- Function: turns the motion of an eccentric into the stroke of a small diaphragm pump.
- Datum: the motor's axis; x points towards the diaphragm.
- Drive: a ball bearing, 21 mm outside and 7 wide, circles the axis with a throw of 0.8 mm at 1,220 rpm.
- Guides in the housing: a cast bore behind the diaphragm, which narrows from 28.4 mm at x 24.8 to 28.2 at x 22.4, and a 5.3 mm hole in the back wall, from x -19.6 to -17.4.
- Diaphragm: 2 mm thick with a 6.6 mm hole, its dry face at x 27.4 at mid-stroke. Its hub is to be squeezed by 0.2 on each face, under an 18 mm washer and a 2.9 x 9.5 tapping screw.
- Force: 308 N when the relief valve opens.
- No lubrication; liquid only after a leak, which mustn't follow the screw.
- 10,000 a year.

It slides dry in two guides at 1,220 strokes a minute, so it is moulded in acetal, which needs no grease. The bearing runs in a slot: 0.05 mm of play on each side along the stroke, and 1.1 mm across it, so only the motion along x is passed on.

A 28 mm disc guides the head and a 5 mm tail guides the back. With both, the bearing's sideways rubbing can't tilt the plunger. The tail reaches x -20.8, so it still fills its hole at the forward end of the stroke.

A 6.8 mm stem links slot and head. Around the screw's hole it has about 32 mm², so 308 N gives under 10 MPa. The hole is blind, so a leak along the screw ends there. The diaphragm sits round a 6.6 mm spigot, 1.6 mm high. The washer comes tight on it, which sets the squeeze at 0.4 mm beside the spigot, however hard the screw is driven. The head's face slopes back by 0.1 mm towards its rim, as draft. Under the washer's edge the squeeze is therefore 0.3 mm, and the dry face gets only 0.1 of the 0.2 asked for. That misses the brief: the face must be made flat, at x 27.6 from the spigot to its rim. The slide that cores the screw's hole can form face and spigot too; it draws along x, so the face needs no draft.

CAD program (build123d, mm):

```python
"""Plunger. Guided at its head and its tail. The screw's hole is blind, with 2 mm of wall all round."""

import math
from build123d import *

DRAFT = 1
CUT = Mode.SUBTRACT
SIDES = (-1, 1)
PUMP_BACK = -20
PUMP_FACE = 29
THROW = 0.8
PLUNGER_D = 20
PLUNGER_GUIDE = 28
DIAPHRAGM_T = 2


def sin(a):
    return math.sin(math.radians(a))


def tan(a):
    return math.tan(math.radians(a))


def oblong(x0, x1, y0, y1, r=0):
    return [(x0, y0, r), (x1, y0, r), (x1, y1, r), (x0, y1, r)]


def centred(half_x, half_y, r=0, at=(0, 0)):
    return oblong(at[0] - half_x, at[0] + half_x, at[1] - half_y, at[1] + half_y, r)


def inset(points, by):
    """The outline of corners (x, y, radius), moved inward."""
    spots = [Vector(p[0], p[1]) for p in points]
    hand = math.copysign(1, sum(spots[k - 1].cross(p).Z for k, p in enumerate(spots)))
    moved = []
    for k, p in enumerate(spots):
        a, b = (p - spots[k - 1]).normalized(), (spots[(k + 1) % len(spots)] - p).normalized()
        q = p + Vector(-a.Y - b.Y, a.X + b.X) * (hand * by / (1 + a.dot(b)))
        r = points[k][2] if len(points[k]) > 2 else 0
        moved.append((q.X, q.Y, r and max(r - by * math.copysign(1, hand * a.cross(b).Z), 0.3)))
    return moved


def sketch(points, z=0):
    """A face through corners (x, y, radius) at height z, which may be a slope: ((x, z), (x, z))."""
    (xa, za), (xb, zb) = z if isinstance(z, tuple) else ((0, z), (1, z))
    spots = [Vector(p[0], p[1], za + (zb - za) * (p[0] - xa) / (xb - xa)) for p in points]
    bends = []
    for k, p in enumerate(spots):
        r = points[k][2] if len(points[k]) > 2 else 0
        a, b = (spots[k - 1] - p).normalized(), (spots[(k + 1) % len(spots)] - p).normalized()
        half = a.get_angle(b) / 2
        bends.append((p + a * (r / tan(half)), p + (a + b).normalized() * (r / sin(half) - r), p + b * (r / tan(half))) if r else (p,))
    edges = []
    for k, bend in enumerate(bends):
        if (bend[0] - bends[k - 1][-1]).length > 1e-6:
            edges.append(Edge.make_line(bends[k - 1][-1], bend[0]))
        if len(bend) == 3:
            edges.append(Edge.make_three_point_arc(*bend))
    return Face(Wire(edges))


def prism(points, z0, z1, on=Plane.XY, mode=Mode.ADD):
    """An outline extruded straight."""
    return extrude(on * sketch(points, z0), z1 - z0, dir=on.z_dir, mode=mode)


def pad(points, z0, z1, on=Plane.XY, mode=Mode.ADD, draft=DRAFT):
    """An outline extruded with draft: full size at z0."""
    return loft([on * sketch(points, z0), on * sketch(inset(points, abs(z1 - z0) * tan(draft)), z1)], ruled=True, mode=mode)


def turned(profile, at=((0, 0),), on=Plane.XY, mode=Mode.ADD):
    """A profile of (r, z, corner radius) revolved about z, at each place."""
    solid = Solid.revolve(Plane.XZ * sketch(profile), 360, Axis.Z)
    return add([on * (Pos(*p) * solid) for p in at], mode=mode)


def boss(d, z0, z1, at=((0, 0),), on=Plane.XY, mode=Mode.ADD, draft=DRAFT):
    """Round bosses or cored holes: d across at their tip z1, wider toward z0."""
    return turned([(0, z0), (d / 2 + abs(z1 - z0) * tan(draft), z0), (d / 2, z1), (0, z1)], at, on, mode)


def disc(d, z0, z1, at=((0, 0),), on=Plane.XY, mode=Mode.ADD):
    return boss(d, z0, z1, at, on, mode, draft=0)


DIAPHRAGM_HOLE = 6.6
DIAPHRAGM_SEAT = 0.8 * DIAPHRAGM_T
HUB_SQUEEZE = 0.2
PLUNGER_TAIL = 5
ECCENTRIC_W = 7
YOKE_D = 21
PLUNGER_TIP = PUMP_FACE - DIAPHRAGM_SEAT + HUB_SQUEEZE
PLUNGER_END = PLUNGER_TIP + DIAPHRAGM_T - 2 * HUB_SQUEEZE
PLUNGER_PILOT = (2.2, PLUNGER_END, YOKE_D / 2 + 3)

tip, r = PLUNGER_TIP, PLUNGER_GUIDE / 2
with BuildPart() as part:
    turned([(0, YOKE_D / 2 + 1), (3.4, YOKE_D / 2 + 1), (3.4, tip - 5.2), (r, tip - 5), (r, tip - 3.2), (PLUNGER_D / 2 + 1.5, tip - 3), (PLUNGER_D / 2 - 0.4, tip - 0.1),
            (DIAPHRAGM_HOLE / 2, tip), (DIAPHRAGM_HOLE / 2, PLUNGER_END), (0, PLUNGER_END)], on=Plane.YZ)
    disc(PLUNGER_TAIL, PUMP_BACK - THROW, -YOKE_D / 2 - 1, on=Plane.YZ)
    for s in SIDES:
        pad(centred(YOKE_D / 2 + 3, YOKE_D / 2 + 3, 11), 0, s * ECCENTRIC_W / 2)
    prism(centred(YOKE_D / 2 + 0.05, YOKE_D / 2 + THROW + 0.3, 9), -5, 5, mode=CUT)
    boss(*PLUNGER_PILOT, on=Plane.YZ, mode=CUT, draft=0.5)

result = part.part
```
